Inside a geared wheel motor, this hub joins the magnet bell to the sun gear and runs on a fixed 15 mm axle. Take the right face of its bearings as datum: two bearings of 15 × 28 × 7 mm stand side by side from there to 14 mm left. The bell's 4 mm floor lies from 4 to 8 mm right, with a 28 mm bore and three countersunk M4 screws on a 39 mm circle. From the right comes the hardened steel sun gear, whose 21.08 mm spigot, bored 17.4 mm, ends 2 mm short of the datum; a 17 mm spacer runs through it to the bearings. The stator's hub begins 2 mm left of the datum and leaves a pocket 38 mm across and 13 mm deep. The rotor passes 9 N m at peak, both ways, and runs warm at 900 rpm. Two a year.

Torque has to go from bell to gear in a length of 8 mm, with no room for a key. The sun's spigot is therefore pressed into a 21 mm bore. The 0.08 mm of interference gives about 89 MPa, and 0.12 × 89 × π × 21² × 5.3/2 = 39 N m of grip, four times the need.

I turn the hub from 42CrMo4. An aluminium one, 80 degrees warmer, would grow 0.025 mm away from the bearings, more than their 0.02 mm press.

A 27.96 mm spigot centres the bell, and a flange 48 mm across and 4 mm thick takes the three M4 threads. The sleeve round the bearings is 33 mm across: a 2.5 mm wall, and 2.5 mm of air in the stator's pocket. A lip between gear and bearings stops the outer rings and leaves the spacer free to reach the inner ones.

The model, in FreeCAD:

```python
"""Rotor hub."""

import math
import FreeCAD as App
import Part
from FreeCAD import Vector

BEARING_PRESS = 0.02  # N7 housings
SEAT_28 = (28 - BEARING_PRESS) / 2  # radius of the seat for 6001 and 6902 bearings
BELL_Z = -8
BELL_PCD = 39
Z = Vector(0, 0, 1)


def sin(angle):
    return math.sin(math.radians(angle))


def cos(angle):
    return math.cos(math.radians(angle))


def polar(r, angle, z=0):
    return Vector(r * cos(angle), r * sin(angle), z)


def half_section(*points):
    """Half the section of a round piece, as (radius, z) or (radius, z, chamfer)."""
    corners = []
    for k, p in enumerate(points):
        here = Vector(p[0], 0, p[1])
        if len(p) > 2:
            for q in (points[k - 1], points[(k + 1) % len(points)]):
                corners.append(here + (Vector(q[0], 0, q[1]) - here).normalize() * p[2])
        else:
            corners.append(here)
    return Part.Face(Part.makePolygon(corners + corners[:1]))


ROTOR_SEAT = 14
BELL_BOLTS = [polar(BELL_PCD / 2, 60 + 120 * k) for k in range(3)]
ROTOR_HUB_HOLES = [Part.makeCylinder(4 / 2, 4, p, -Z) for p in BELL_BOLTS]

part = half_section((10.5, BELL_Z, 0.3), (13.98, BELL_Z, 0.4), (13.98, BELL_Z + 4), (24, BELL_Z + 4), (24, 0, 0.3), (16.5, 0), (16.5, ROTOR_SEAT, 0.3),
                    (SEAT_28, ROTOR_SEAT, 0.5), (SEAT_28, 0), (12, 0), (12, -2), (10.5, -2)).revolve(Vector(0, 0, 0), Z, 360)
part = part.cut(ROTOR_HUB_HOLES)

result = part
Part.show(result)
```
